On top of a gripper's spindle two bearings, a gear and a spacer have to be clamped together with about 4 kN. The fitter tightens this part to 15 N m from above. The spindle has an M25 x 0.75 thread that starts 0.9 mm above the upper bearing's inner ring and ends 5 mm above it.

That inner ring is 29 mm outside; the outer ring stands still. Round this part, from the bearing up to 1.7 mm, lies a fixed wave spring with a 32 mm bore, and above it a fixed lip with a 32.5 mm hole. Above the lip there is room up to 7.5 mm. The spindle turns at 360 rpm. 1,500 are needed each year.

Only the bearing's inner ring may be pressed, so the nut starts with a land 28.4 mm across and 0.6 mm high. 4 kN on its 143 mm² is 28 MPa. Above the land the nut widens to 31 mm, which leaves 0.5 mm to the fixed spring all round.

It is 5 mm high and ends level with the thread. About 4 mm of that engages, some five turns, which is enough in C45 at this force.

A hexagon within 31 mm would be 26.8 mm over its flats and leave 0.9 mm beside the thread, so four slots in the top take a face spanner. They are 4 mm wide and 1.5 mm deep and run right across the ring. 15 N m at 14 mm radius puts about 270 N on each.

It is turned from bar. Land and thread are cut in one holding, so that the nut presses squarely and doesn't bend the spindle; the slots are milled afterwards.

Medium-strength threadlocker secures the nut. The clamped stack is short and stiff, so a little settling takes much of the 4 kN, and without it the nut could then work loose as the spindle starts and stops. The fitter wipes both threads free of oil and puts the threadlocker into the nut's thread, not onto the spindle's: as the nut goes down, the surplus is pushed up, away from the bearing. The nut is tightened while the threadlocker is wet, and the spindle isn't run until it has cured, in about a day.

The model, in CadQuery:

```python
"""Locknut. Medium-strength threadlocker in its thread secures it."""

import cadquery as cq

BEARING_B = 7
UPPER_BEARING = (25, 37, BEARING_B)
INNER_LAND_D = 28.4
NUT_D = 31
NUT_H = 5
NUT_LAND = 0.6
NUT_SLOT_W, NUT_SLOT_DEEP, NUT_SLOTS = 4, 1.5, 4


def turned(*points):
    """Round piece from the (diameter, z) corners of its half section."""
    section = cq.Workplane("XZ").polyline([(d / 2, z) for d, z in points]).close()
    return section.revolve(360, (0, 0), (0, 1))


nut = turned(
    (UPPER_BEARING[0], 0),
    (INNER_LAND_D, 0),
    (INNER_LAND_D, NUT_LAND),
    (NUT_D, NUT_LAND),
    (NUT_D, NUT_H),
    (UPPER_BEARING[0], NUT_H),
)
slots = (  # for a face spanner
    cq.Workplane("XY", origin=(0, 0, NUT_H))
    .polarArray(NUT_D / 2, 0, 360, NUT_SLOTS)
    .rect(NUT_D / 2, NUT_SLOT_W)
    .extrude(-NUT_SLOT_DEEP)
)

result = nut.cut(slots)
```
